A server sled is drawn onto its connector by a U-shaped handle. The handle's two steel arms lie outside the sled's side walls. This part is the pivot of one arm.

Measured outwards from the wall's outer face:
- The wall is 1.0 mm steel with a 3.6 mm hole.
- The arm is 1.5 mm thick and stands from 0.2 to 1.7 mm. Its hole is 5.3 mm, countersunk at 90 degrees to 7.1 mm on the outside.
- Nothing may stand out beyond 1.7 mm, because a second sled slides past.
- Behind the wall there is a space 8 mm across and 1 mm deep.
- The arm swings through 60 degrees by hand and must stay free.
- If one side jams, the pivot takes the connector's full 150 N sideways.
- It is never taken apart. Dry indoor air.
- 6,000 a year.

The pivot has to hold the arm without gripping it, and end flush. I make it a shouldered rivet of soft cold-heading steel, headed in two blows and zinc plated.

The 5 mm shoulder seats on the wall, so staking clamps the wall and not the arm. It leaves 0.3 mm of play in the arm's hole. The head is a 90 degree cone, 6.8 mm across, whose top lies 1.7 mm from the wall, level with the arm.

The tail is 3.5 mm. A jammed 150 N acting at the head's rim, 1.7 mm from the wall, bends it with 150 × 1.7 / 4.2 mm³ = 61 MPa, which is low for this steel. Staked, the tail spreads to 5.25 mm and stands 0.6 mm behind the wall, inside the space given. A screw would need a nut there, and 1 mm has no room for one.

The part in FreeCAD (millimetres):

```python
"""Pivot rivet."""

import FreeCAD as App
import Part
from FreeCAD import Vector

T = 1.0
HALF = 262.7 / 2
ARM_T = 1.5
ARM_X = HALF + 0.2
PIVOT_D = 5
PIVOT_HEAD = 6.8
PIVOT_TAIL = 3.5


def pivot_rivet_profile(staked=True):
    """On the wall's outer face. The head lies flush in the arm; staked, the tail's end spreads to 1.5 times its width."""
    tail, top, spread, height = PIVOT_TAIL / 2, ARM_X + ARM_T - HALF, 1.5, 0.6
    end = [(spread * tail, -T - height), (spread * tail, -T), (tail, -T)] if staked else [(tail, -T - height * spread**2)]
    return end + [(tail, 0), (PIVOT_D / 2, 0), (PIVOT_D / 2, top - (PIVOT_HEAD - PIVOT_D) / 2), (PIVOT_HEAD / 2, top)]


profile = pivot_rivet_profile()

points = [Vector(x, 0, z) for x, z in [(0, profile[0][1]), *profile, (0, profile[-1][1])]]
face = Part.Face(Part.makePolygon(points + [points[0]]))
result = face.revolve(Vector(0, 0, 0), Vector(0, 0, 1), 360)

Part.show(result)
```
